Needed: the roof of a quadcopter body, 3,000 a year. It closes the body and carries the battery. Coordinates are in mm from the frame's centre, x forward.

- It rests on eight posts, 5 across, M3 from above: (66, ±11.8), (32, ±11.8), (-26, ±14), (-73, ±13.4).
- Two upright camera plates, 2 thick, centred on y = ±11, each push a tab up into it at x = 58 to 62.5. The tabs are 2 high and mustn't stand proud.
- The nose camera between them tips up to 45 degrees and needs an open view.
- Propeller discs of radius 64.8, centred at (±70.7, ±84.3), turn at this height. Stay 2.5 clear of them at rest.
- A 20 wide strap holds the battery near x = 0 and mustn't creep along the body.
- Pull-outs load it with 25 N from the battery and 16 N from an action camera.
- Keep it light.

The longest gap between posts is 58 mm. With both loads at its middle the moment is 41 x 58/4 = 595 N·mm. I choose 2 mm carbon-epoxy twill, routed flat. In that span the windows leave at least about 17 mm of width, so the stress is 52 MPa, well inside the sheet's 600 MPa. That margin pays for eight windows.

The propellers shape the tail. Its corners are rounded at 3 mm almost concentrically with the last screws, which leaves 3.0 mm to the discs and about 1.5 mm of sheet outside the holes.

Amidships the plate swells to nearly 42 mm and draws in to about 36 mm between the two crests. The strap lies in this waist, and the crests stop it from creeping away. A round-bottomed notch 16.8 mm wide opens the nose above the camera.

The camera plates' tabs enter slots of 4.75 x 2.25 mm with drilled corners and end flush with the top face. Two tie slots at the tail hold leads.

The model, in build123d:

```python
"""Top plate."""

from build123d import *

TOP_T = 2
SIDE_T = 2
M3_CLEAR = 3.2


def both_sides(*points):
    return [(x, side * y) for x, y in points for side in (1, -1)]


def four_ways(*points):
    return both_sides(*[(end * x, y) for x, y in points for end in (1, -1)])


def flipped(corners):
    return [(x, -y, r) for x, y, r in reversed(corners)]


def whole(half):
    """The left half of an outline, front to rear, closed by its mirror image."""
    return half + flipped([corner for corner in half if corner[1]])


LONG_POSTS = both_sides((66, 11.8), (32, 11.8))
SHORT_POSTS = both_sides((-26, 14), (-73, 13.4))
TIE_SLOT_L, TIE_SLOT_W = 3.4, 1.6  # for 2.5 mm cable ties
CAMERA_W = 20  # takes 19 and 20 mm micro cameras, with M2 side screws
SIDE_Y = (CAMERA_W + SIDE_T) / 2
SIDE_FRONT = 62.5
TOP_TAB = (58, SIDE_FRONT)
TAB_PLAY = 0.25  # slots are this much over their tabs
RELIEF_D, RELIEF_INSET = 1.2, 0.35  # square corners are drilled free
DECK_EDGE = [(14.5, 21.2, 6), (0.5, 16.5, 28), (-13, 21.3, 5)]  # the strap lies in this waist
DECK_SIDE_WINDOW = [(10.5, 14.6, 1), (-1, 12, 28), (-13.7, 15.8, 1.2), (-18.8, 13.3, 1), (-10.3, 3.4, 1.5), (4, 3.4, 1.5)]
DECK_FRONT_WINDOW = [(30.2, 3.2, 1), (22.3, 12.6, 1.5), (8.2, 3.2, 1.2)]
DECK_WINDOWS = [whole([(-14.5, 0, 1), (-21, 8, 1.2), (-40, 0, 1.2)]),
                DECK_SIDE_WINDOW, flipped(DECK_SIDE_WINDOW), DECK_FRONT_WINDOW, flipped(DECK_FRONT_WINDOW)]
TOP_OUTLINE = whole([(53.6, 8.4, 8.3), (69.2, 8.4, 3), (69.2, 15.3, 3), (52, 14, 60), (35, 14, 25), *DECK_EDGE, (-25, 17.4, 20), (-42, 13.8, 60),
                     (-62, 13.8, 25), (-76.2, 17.4, 3), (-75.9, 7.8, 2), (-67.6, 2, 1.5)])
TOP_TAIL_WINDOW = [(-71.3, 10, 1), (-60.5, 3.7, 3), (-50.5, 3.7, 6), (-37, 10, 1)]
TOP_WINDOWS = [*DECK_WINDOWS, TOP_TAIL_WINDOW, flipped(TOP_TAIL_WINDOW), whole([(46.2, 10, 2), (34.2, 0, 2)])]
TOP_TIES = [(-71.5, 7.6, -35)]


def profile(corners):
    """A sketch with the given corners, each rounded by its own radius."""
    with BuildSketch() as sketch:
        Polygon(*[(x, y) for x, y, _ in corners], align=None)
        for x, y, radius in corners:
            if radius:
                fillet(sketch.vertices().sort_by_distance((x, y, 0))[0], radius)
    return sketch.sketch


def tie_slots(ties):
    """Tie slots of both sides: centre x, centre y, angle."""
    return [(x, side * y, side * angle) for x, y, angle in ties for side in (1, -1)]


def tie_places(ties):
    return [Location((x, y, 0), angle) for x, y, angle in tie_slots(ties)]


def tab_slots(tabs):
    """Slots for the tabs of both side plates: centre x, centre y, length, width."""
    return [((rear + front) / 2, side * SIDE_Y, front - rear + TAB_PLAY, SIDE_T + TAB_PLAY) for rear, front in tabs for side in (1, -1)]


def slot_reliefs(tabs):
    return [(x + dx, y + dy) for x, y, length, width in tab_slots(tabs) for dx, dy in four_ways((length / 2 - RELIEF_INSET, width / 2 - RELIEF_INSET))]


UP = (0, 0, 1)

with BuildPart() as plate:
    extrude(profile(TOP_OUTLINE), TOP_T, dir=UP)
    for window in TOP_WINDOWS:
        extrude(profile(window), TOP_T, dir=UP, mode=Mode.SUBTRACT)
    with BuildSketch():
        with Locations(*tie_places(TOP_TIES)):
            SlotOverall(TIE_SLOT_L, TIE_SLOT_W)
        for x, y, length, width in tab_slots([TOP_TAB]):
            with Locations((x, y)):
                Rectangle(length, width)
    extrude(amount=TOP_T, mode=Mode.SUBTRACT)
    with Locations(*slot_reliefs([TOP_TAB])):
        Hole(RELIEF_D / 2)
    with Locations(*LONG_POSTS, *SHORT_POSTS):
        Hole(M3_CLEAR / 2)

result = plate.part
```
